Bread and fillings for a 90 mm round sandwich cook inside this ring, 500,000 a year, which stands on a 180 °C plate, is lifted off by its handle and is washed. From the centre of its foot, z up and front at −y, an egg plate 108 mm across lies on its rim at z 28; a second ring above has a 101.6 mm bore and a spacer 6.4 mm wide, at radius 54 to 58.2 and 30° from the x axis. The egg plate swings out 116° forward about (−62, 0) and must still find support at the left. A hinge pin, 3.95 mm thick with a 4.1 mm knurl, lies at y 78, z 29.25 and is fixed in this ring, between the other ring's arms 18.8 mm apart. The handle's halves close over metal 3 mm thick at x ±19.5, y −57, with 4.7 mm pegs, and take 50 N down at y −77.

Heat reaches the food through the ring's foot, so it is die-cast A380 aluminium, with both rims faced flat and a nonstick coat. The bore tapers from 105 mm at the foot to 103 mm at the mouth. That frees the casting's core and lets the ring lift off the sandwich, and the mouth stays wider than the 101.6 mm above, so a falling egg meets no ledge. The wall is 1.8 to 2.7 mm thick.

Two shelves, level with the rim, reach out to radius 58.5. The one at 30° carries the spacer while the egg plate is out; the one at 200° carries the swung plate.

Two arms, up to 4.6 mm thick at x ±7, end in 11 mm knuckles with 4 mm holes; the knurl grips in one of them. Two tabs, 9 mm wide with 5 mm holes, carry the handle. At 50 N the metal beside the holes sees 50 × 20 / 11.1 mm³ = 90 MPa, a little over half of yield.

The part in CadQuery (millimetres):

```python
"""Lower ring."""

from math import radians, tan
import cadquery as cq

CORE_DRAFT, CAST_DRAFT, BOSS_DRAFT = 1.2, 1.2, 3  # degrees: bores and hollows (set to 2 below, which holds); outside of castings; cast bosses
LOWER_H = 28
EGG_T = 2.5
RING_R = 54
LOWER_R = 54.5
LOWER_BORE_R = 51.5
HINGE_Y = 78
LOWER_AXIS = LOWER_H + EGG_T / 2
LOWER_ARM_X = 7
ARM_T = 4.6
KNUCKLE_R = 5.5
PIN_THIN = 4
TABS = [(-19.5, -57), (19.5, -57)]
TAB_W = 9
TAB_T = 3
PEG_HOLE = 5
STOP_AT = 30
SHELF_AT = 200
STOP_W = 7
STOP_R = 58.5
CORE_DRAFT = 1 * CAST_DRAFT if False else 2
PARTING = (LOWER_H - TAB_T) / 2


def slope(degrees):
    return tan(radians(degrees))


def pads(places, w, h, r):
    return cq.Sketch().push(places).rect(w, h).reset().vertices().fillet(r)


def level(z):
    return cq.Workplane("XY", origin=(0, 0, z))


def hinge_hole(d):
    return cq.Workplane("YZ").center(HINGE_Y, LOWER_AXIS).circle(d / 2).extrude(35, both=True)


def arm_slabs(z):
    return (
        level(PARTING)
        .pushPoints([(-LOWER_ARM_X, HINGE_Y - 6), (LOWER_ARM_X, HINGE_Y - 6)])
        .rect(ARM_T, 40)
        .extrude(z - PARTING, taper=CAST_DRAFT)
    )


def stop_pad(r0, r1, width, z0, z1, at=STOP_AT):
    return (
        level(z0)
        .placeSketch(pads([((r0 + r1) / 2, 0)], r1 - r0, width, 1))
        .extrude(z1 - z0, taper=CAST_DRAFT)
        .rotate((0, 0, 0), (0, 0, 1), at)
    )


machined = True

# two hinge arms
root, r = LOWER_R - 3, KNUCKLE_R - 0.6
arms = (
    cq.Workplane("YZ")
    .polyline([
        (root, PARTING - 6),
        (HINGE_Y + 1, LOWER_AXIS - r),
        (HINGE_Y + 1, LOWER_AXIS + r),
        (root, PARTING + 9),
    ])
    .close()
    .extrude(20, both=True)
    .union(hinge_hole(2 * KNUCKLE_R))
    .intersect(arm_slabs(-20).union(arm_slabs(45)))
)

# two tabs for its handle
tabs = (
    level(PARTING)
    .placeSketch(pads([(x, y + 5) for x, y in TABS], TAB_W, TAB_W + 10, TAB_W / 2 - 0.1))
    .extrude(TAB_T, taper=CAST_DRAFT)
)
peg_holes = (
    level(PARTING + TAB_T)
    .pushPoints(TABS)
    .circle(PEG_HOLE / 2 + TAB_T * slope(BOSS_DRAFT))
    .extrude(-TAB_T, taper=BOSS_DRAFT)
)

body = (
    level(PARTING).circle(LOWER_R).extrude(LOWER_H - PARTING, taper=CAST_DRAFT)
    .union(level(PARTING).circle(LOWER_R).extrude(-PARTING, taper=CAST_DRAFT))
    .union(arms)
    .union(tabs.cut(peg_holes))
)

# Level with the lower ring's rim: while the egg plate is out, the spacer stands on one and the plate lies on the other.
for at in (STOP_AT, SHELF_AT):
    body = body.union(stop_pad(RING_R - 2, STOP_R, STOP_W, PARTING, LOWER_H, at))

bore = (
    cq.Workplane("XY")
    .circle(LOWER_BORE_R + LOWER_H * slope(CORE_DRAFT))
    .extrude(LOWER_H, taper=CORE_DRAFT)
)
body = body.cut(bore)

if machined:
    body = body.cut(hinge_hole(PIN_THIN))

result = body
```
